This pin carries one side's running gear of a 300 kg warehouse robot. A rocker and a wheel arm both swing on it, by a few degrees, all day and without grease.

Take the outer lug's outer face as zero and measure inwards. The lugs lie at 0 to 6 and 70 to 76 mm, and have holes of 12 H7. The rocker's bushes sit at 8 to 13 and 64 to 69 mm, the arm's hub at 15 to 63. All bushes are PTFE-lined, 12 mm, to ISO 3547, and ask for a shaft to f7. The frame's wall stands at 76 mm.

A 3 mm keeper plate lies on the outer lug's outer face. Its straight edge runs 4 mm from the pin's axis, and it must stop the pin from turning and from walking out. The outer lug takes up to 0.9 kN. Yearly need: 800.

Lined bushes need a hard, smooth shaft to f7, here 11.966 to 11.984 mm. Shafting is sold hardened and ground, but as a rule to h6, 11.989 to 12.000 mm. Pressed in, the bushes can close to 11.99 mm, and such a pin could bind. So I have bare shafting ground slightly under f7 and hard-chromed up to it before it is cut; the few hundredths that come off leave the hard skin whole, and the chrome keeps rust away from the dry lining. It is drawn at 11.97 mm.

Strength doesn't decide: the outer lug's 0.9 kN acts about 7.5 mm from the rocker's plate, which makes 6.8 N m and some 40 MPa there. The arm loads the pin further in. Even if its outer bush, with its middle 17.5 mm from the lug's, took the whole 0.9 kN, 15.8 N m on a 12 mm shaft would give some 93 MPa, which is little for shaft steel.

The pin is 82.7 mm long. Inside it ends 0.3 mm short of the wall, and outside it stands 7 mm beyond the lug. There a flat slot is milled, 3.2 mm wide for the 3 mm keeper and about 2.1 mm deep. The keeper's edge in it blocks both turning and sliding, and no loaded section is weakened. Both ends are faced and chamfered by 0.8 mm, to enter the bushes without scraping the lining.

The model, in OpenSCAD:

```openscad
// Pivot pin. The keeper lies in its slot, so that it neither turns nor walks out.
//
// z = 0 is the outer lug's outer face; +z points outwards, so the brief's depths are negative here.

$fn = 96;

ARM_X = 175;
ARM_W = 20;
ARM_HUB_W = 48;
PIN_D = 12;
BUSH_FLANGE = 1;
PIN_PLAY = 0.03;
PIN_SHANK_D = PIN_D - PIN_PLAY;  // f7, as ISO 3547 asks: pressed in, the bushes close to 11.99
SHIM = [18, 12.1, 1];  // DIN 988: outside, bore, thickness; 0.2 to 1.8 is picked to suit the weldment
CHEEK_T = 5;
LUG_T = 6;
ARM_HUB_X = ARM_X - ARM_W / 2;
CHEEK_X = [ARM_HUB_X - BUSH_FLANGE - CHEEK_T, ARM_HUB_X + ARM_HUB_W + BUSH_FLANGE + SHIM[2]];  // inner faces
LUG_X = [CHEEK_X[0] - BUSH_FLANGE - LUG_T, CHEEK_X[1] + CHEEK_T + BUSH_FLANGE + SHIM[2]];
KEEPER_X = LUG_X[1] + LUG_T;
KEEPER = [36, 14, 3];
KEEPER_BITE = 2;
PIN_END = 7;

PIN_GRIP = KEEPER_X - LUG_X[0] - 0.3;
PIN_SLOT = KEEPER[2] + 0.2;
PIN_CHAMFER = 0.8;

module shank() {
    r = PIN_SHANK_D / 2;
    c = PIN_CHAMFER;
    rotate_extrude()
        polygon([
            [0, -PIN_GRIP],
            [r - c, -PIN_GRIP],
            [r, -PIN_GRIP + c],
            [r, PIN_END - c],
            [r - c, PIN_END],
            [0, PIN_END]
        ]);
}

module keeper_slot() {
    translate([PIN_D / 2 - KEEPER_BITE - 0.1, -PIN_D, 0])
        cube([PIN_D, 2 * PIN_D, PIN_SLOT]);
}

difference() {
    shank();
    keeper_slot();
}
```
